This plate tops the box beam of a tilting cradle and carries a 3 t turntable. Datums: turning axis, top face, x along the beam.

- Webs below: outer faces at y ±210 beyond x ±820, and ±330 within x ±660. End plates at x ±1,134.
- Bearing seat: 608 mm across, eighteen M16 screws on a 550 circle, grease at (0, ±275). A guard 896 mm across surrounds it.
- Drive below: 180 mm pilot at (−483, 0), M16 screws at x −607 and −359, y −124 and 252.
- Two current holders of 53.4 mm pass through at radius 170, at 200 and 270 degrees.
- Cables with 28 mm plugs rise at x 1,098.
- Fitters reach a sensor flag from below, through the middle.
- M6 screws on top: six for the guard on an 866 circle, from 30 degrees; three for the pinion's cover at (−586, 0) and (−483, ±103).
- M6 screws below: two for each current holder, 37 mm to either side of its centre, square to the radius; cable clamps at (130, −58 ± 16) and (300, −170 ± 16); earth at (560, 100).
- Sensor M12 × 1 at radius 214, at −35 degrees. Current terminal below, M8 at (530, −215) and (530, −15). Lifting eyes M20 at (±1,040, ±130).

Load: 41 kN down when level. Tilted, up to 18 kN m of overturning, and past upright up to 29 kN of pull. 20 a year.

Bearing and drive both screw into this plate, so thread length sets its thickness. S235, 25 mm thick, leaves 23 mm of thread under a 2 mm recess for the seat. Overturning and pull together load the worst bearing screw with at most 4 × 18 / (18 × 0.55) + 29 / 18 = 8.9 kN, which is little for an M16.

The blank is laser-cut. It stands 10 mm outside the webs, to give their welds a ledge, and bulges to a 916 mm circle under the guard. The recess, 608 mm across, is milled after the beam is welded and stress-relieved; cut earlier, it would warp.

The drive's pilot hole is 180 mm. It is laser-cut undersize and bored to H8 in the same set-up as the recess, since the two set how the drive's pinion meshes with the bearing's teeth. A 200 mm hole in the middle lets a hand through to the flag and stays clear of the current holders. The cables come up through a slot of 72 × 36 mm, which passes a 28 mm plug.

The part in OpenSCAD (millimetres):

```openscad
// Deck.

$fn = 96;
FN_LARGE = 360;
eps = 0.1;

SPAN = 2480;

function polar(r, count, start = 0) =
    [for (k = [0 : count - 1]) let (a = start + 360 * k / count) [r * cos(a), r * sin(a)]];

function grid(xs, ys) = [for (x = xs, y = ys) [x, y]];

// The points, turned by the angle and set round the centre.
function around(centre, points, angle = 0) =
    [for (p = points) centre + [p.x * cos(angle) - p.y * sin(angle), p.x * sin(angle) + p.y * cos(angle)]];

function mirrored(half) =
    concat(half, [for (i = [len(half) - 1 : -1 : 0]) [-half[i].x, half[i].y]]);

LIFT_M = 20;
MODULE = 6;
PINION_TEETH = 23;
RECESS = 2;
SEAT_H = 18;
GREASE_M = 10;
RACE_H = 60;
RACE_STEP = 10;
RING_TOP = SEAT_H + RACE_STEP + RACE_H;
GAP = RING_TOP - RECESS;  // deck to turntable, and end plate to the column beside it
GUARD_T = 3;
GUARD_HOLES = [for (k = [0 : 2]) polar(103, 4, 180)[k]];

// The table's four-point ball slewing ring with outside teeth: diameters, and the screws of its inner race
RING_TEETH = 138;
RING_BORE = 500;
INNER_CIRCLE = 550;
RACE = 616;
SHROUD = 896;
INNER_COUNT = 18;
PORT_ANGLE = 90;
CENTRES = MODULE * (RING_TEETH + PINION_TEETH) / 2;
SEAT = [RING_BORE - 24, RACE - 8];
GROOVE = [SEAT[0] - 10, SEAT[1]];
INNER_HOLES = polar(INNER_CIRCLE / 2, INNER_COUNT);
PORTS = polar(INNER_CIRCLE / 2, 2, PORT_ANGLE);
SHROUD_HOLES = polar(SHROUD / 2 - GUARD_T - 12, 6);

REDUCER_PILOT = 180;
REDUCER_HOLES = grid([-124, 252], [-124, 124]);

// The angles turn the station and its drive
STATION = -90;
DRIVE = 90;
PINION = polar(CENTRES, 1, STATION - 90)[0];

DECK_T = 25;
DECK_HALF = 220;
HAND_HOLE = 200;
CHEEK_T = 20;
HALF_L = SPAN / 2 - GAP - CHEEK_T;
BOX_R = 25;
LAND = 10;
BELLY = 330;
BELLY_X = 660;
NECK_X = 820;
DECK_EYES = grid([-1040, 1040], [-130, 130]);
DUCT_X = HALF_L - 36;
DECK_SLOT = [72, 36];  // an M23 plug passes the slot
SHOE_TRACK = 170;
SHOE_ANGLES = [200, 270];
HOLDER_D = 54;
HOLDER_HOLES = [[0, -37], [0, 37]];
PIGTAIL_CLEATS_X = [130, 300];
PIGTAIL_CLEAT_HOLES = [[-16, 0], [16, 0]];
FLAG_R = 214;
SENSOR_AT = polar(FLAG_R, 1, -35)[0];
TERMINAL_AT = [530, -115];
TERMINAL_HOLES = [[0, -100], [0, 100]];
DECK_EARTH = [560, 100];

holder_places = [for (a = SHOE_ANGLES) SHOE_TRACK * [cos(a), sin(a)]];
holder_holes = [for (i = [0 : len(SHOE_ANGLES) - 1])
    each around(holder_places[i], HOLDER_HOLES, SHOE_ANGLES[i])];
pigtail_cleat_holes = [for (i = [0 : len(PIGTAIL_CLEATS_X) - 1])
    each around([PIGTAIL_CLEATS_X[i], holder_places[i].y], PIGTAIL_CLEAT_HOLES, 90)];

module drilled(points, d) {
    for (p = points)
        translate(p) circle(d = d);
}

// The holes for the slewing ring, its reducer and its shroud
module ring_holes() {
    drilled(PORTS, GREASE_M);
    drilled([PINION], REDUCER_PILOT);
    drilled(around([0, 0], SHROUD_HOLES, STATION), 6);
    drilled(around(PINION, GUARD_HOLES, STATION), 6);
    drilled(INNER_HOLES, 16);
    drilled(around(PINION, REDUCER_HOLES, DRIVE), 16);
}

module ring_groove() {
    translate([0, 0, -RECESS])
        linear_extrude(RECESS + eps)
            difference() {
                circle(d = GROOVE[1], $fn = FN_LARGE);
                circle(d = GROOVE[0], $fn = FN_LARGE);
            }
}

// Neck and belly are rounded, the end corners are square
module box_outline(end, neck) {
    long = HALF_L + 2 * BOX_R;
    half = [
        [BELLY_X + 4, -BELLY - LAND], [NECK_X, -neck], [long, -end],
        [long, end], [NECK_X, neck], [BELLY_X + 4, BELLY + LAND]
    ];
    intersection() {
        offset(r = BOX_R) offset(delta = -BOX_R)
            offset(r = -BOX_R) offset(delta = BOX_R)
                polygon(mirrored(half));
        square([2 * HALF_L, 4 * BELLY], center = true);
    }
}

// Cable way
module duct_slot() {
    travel = (DECK_SLOT[0] - DECK_SLOT[1]) / 2;
    hull()
        drilled([[DUCT_X, -travel], [DUCT_X, travel]], DECK_SLOT[1]);
}

module deck_profile() {
    difference() {
        union() {
            box_outline(DECK_HALF, DECK_HALF);
            circle(r = SHROUD / 2 + LAND, $fn = FN_LARGE);
        }
        duct_slot();
        ring_holes();
        circle(d = HAND_HOLE);  // to the home flag
        drilled(holder_places, HOLDER_D);
        drilled(concat(holder_holes, pigtail_cleat_holes, [DECK_EARTH]), 6);
        drilled(DECK_EYES, LIFT_M);
        drilled(around(TERMINAL_AT, TERMINAL_HOLES), 8);
        drilled([SENSOR_AT], 12);
    }
}

module deck() {
    difference() {
        translate([0, 0, -DECK_T])
            linear_extrude(DECK_T)
                deck_profile();
        ring_groove();
    }
}

deck();
```
